- Soft foot for a spraying drone that lands on two aluminium skids, on tracks, concrete and truck beds.
- Skid: round tube, 20 mm outside, with a push-in plug of the same diameter at each end.
- Free length from the tube's end to the leg fitting: 148 mm. The fitting is 25.4 mm across and should stay off hard ground.
- Four feet share 25 kg, 61 N each, and more in a hard landing.
- Must stay on in flight and when dragged; worn ones are replaced in the field.
- Mud, fertiliser, rinsing.
- 8,000 a year.

This is a wearing part, so it should cost little and change quickly. Foam rubber tube, cut to length, needs no mould or die.

The bore is 18 mm on a 20 mm skid. The stretch holds it by friction, without glue or clips, and it still pulls off by hand over the end plug. The bore of foam tube strays by half a millimetre or more, so at 19.5 mm some sleeves would sit loose and come off when dragged. At 18 mm even a wide one is stretched.

At 145 mm it fills the free length but for 3 mm, which covers the cutting tolerance. The long contact also spreads the 61 N, so the foam isn't crushed at one spot.

The outside is 32 mm as cut. The stretch swells it to about 33 mm on the skid, which is left out here, so the true clearance is a little larger. Unloaded, 32 mm carries the leg fitting 3.3 mm clear of flat ground. Under weight the foam gives. Medium closed-cell rubber takes about 50 kPa to squeeze by a quarter, so E is about 0.2 MPa. With wall t on the tube and outside D, it sinks by s under 4/3 × 145 × E/t × √D × s^1.5. At t = 6 mm and D = 32 mm, 61 N gives s = 1.4 mm, which leaves 1.9 mm for a hard landing.

An outside of 26 mm would give only 0.3 mm of clearance, and its 3 mm wall would sink by 1 mm under 61 N, so the fitting would stand on hard ground. The thicker wall also grips the tube harder.

The model, in build123d:

```python
"""Skid sleeve."""

from build123d import *

SKID_SLEEVE_D, SKID_SLEEVE_BORE, SKID_SLEEVE_L = 32, 18, 145  # as cut; the bore stretches over the 20 mm skid


def anticlockwise(points):
    area = sum(a[0] * b[1] - a[1] * b[0] for a, b in zip(points, points[1:] + points[:1]))
    return points if area > 0 else points[::-1]


def outline(points, plane=Plane.XY, corner=0):
    with BuildSketch(plane) as sketch:
        Polygon(*anticlockwise(list(points)), align=None)
        if corner:
            fillet(sketch.vertices(), corner)
    return sketch.sketch


def turned(profile, at=(0, 0, 0), way=(0, 0, 1), mode=Mode.ADD):
    """Revolves a profile of (diameter, height) about the axis through at."""
    frame = Plane(at, z_dir=way)
    section = Plane(at, x_dir=frame.x_dir, z_dir=-frame.y_dir)
    return revolve(outline([(d / 2, h) for d, h in profile], section), Axis(at, way), mode=mode)


def ring(outside, bore, z0, z1, **where):
    return turned([(bore, z0), (outside, z0), (outside, z1), (bore, z1)], **where)


outside = SKID_SLEEVE_D
bore = SKID_SLEEVE_BORE
thickness = SKID_SLEEVE_L

with BuildPart() as washer:
    ring(outside, bore, 0, thickness)

result = washer.part
```
